This part joins the piston of the robot's counterbalance to the eye on its link arm. It only pulls, with up to 50 kN at 133 bar.

Measure along the cylinder from its trunnion axis. The barrel's room runs from −190 to +150 mm. The eye's centre moves between 444 and 698 mm, and squeezed stop buffers can add 22 mm. The eye has an M33 × 2 thread, 46 mm deep, whose mouth lies 97 mm before its centre.

The piston is 50 mm long. Its front has a socket of 40 mm diameter, 15 mm deep, and behind that a 14 mm web with a 22 mm hole for an M20 screw. No oil may pass between the two parts. A seal, a wiper and a bronze guide for 40 mm run along the outside, and they are slid on from the eye's end. Yearly need: 400.

Ground, hardened shafting of 40 mm, bought hard chromed, already has the surface that the seals want, so the part is sawn from it and machined only at its ends. Chrome laid on afterwards would thicken its thread and its fit in the piston.

The length is 538 mm. At the short end of travel the piston then stays 8 mm off the barrel's rear end. At the long end it has about 28 mm left, and 6 mm with the buffers squeezed.

The eye's end has 39 mm of M33 × 2 behind a relief of 30 mm diameter. There 50 kN make 71 N/mm². A cone, 4 mm long at 20 degrees, leads from the shoulder up to 40 mm, so that the seals slide on uncut.

The piston's end is tapped M20, 36 mm deep. Three millimetres from the end lies a groove, 4 mm wide and 35.2 mm in diameter, for a 3 mm O-ring. It sits inside the piston's socket and closes the joint.

CAD program (FreeCAD, mm):

```python
"""Piston rod, along z: 0 is its end in the piston's socket, and the eye's thread is at the top."""

import math
import FreeCAD as App
import Part
from FreeCAD import Vector

LEAD_IN = 0.5
SEAL_LEAD, SEAL_LEAD_ANGLE = 4, 20  # the cone over which a seal or a ring of needles slides on
SEAL_FLARE = SEAL_LEAD * math.tan(math.radians(SEAL_LEAD_ANGLE))
ROD_THREAD = (33, 2, 44)  # for an ISO 6982 rod eye of size 40: diameter, pitch, length
O_RING_LAND, O_RING_GROOVE = 3, 4  # widths, for a 3 mm cord

# Rod diameters and heights
rod_r = 40 / 2
groove_r = 35.2 / 2
relief_r = 30 / 2
thread_r = ROD_THREAD[0] / 2
groove_top = O_RING_LAND + O_RING_GROOVE
shoulder = groove_top + 487
relief_top = shoulder + 5
top = shoulder + ROD_THREAD[2]

# M20 tapped hole in the bottom end, with three pitches of drilled hole under the tap
tap_r, tap_depth, tap_pitch = 20 / 2, 36, 2.5
core_r = 17.5 / 2
drill_depth = tap_depth + 3 * tap_pitch
drill_tip = drill_depth + core_r * math.tan(math.radians(20))

# (radius, z) corners of half the section
section = [
    (tap_r, 0),
    (rod_r - LEAD_IN, 0),
    (rod_r, LEAD_IN),
    (rod_r, O_RING_LAND),
    (groove_r, O_RING_LAND),
    (groove_r, groove_top),
    (rod_r, groove_top),
    (rod_r, shoulder - SEAL_LEAD),
    (rod_r - SEAL_FLARE, shoulder),
    (relief_r, shoulder),
    (relief_r, relief_top),
    (thread_r, relief_top),
    (thread_r, top - LEAD_IN),
    (thread_r - LEAD_IN, top),
    (0, top),
    (0, drill_tip),
    (core_r, drill_depth),
    (core_r, tap_depth),
    (tap_r, tap_depth),
]
points = [Vector(r, 0, z) for r, z in section]
profile = Part.Face(Part.makePolygon(points + points[:1]))

result = profile.revolve(Vector(0, 0, 0), Vector(0, 0, 1), 360)
Part.show(result)
```
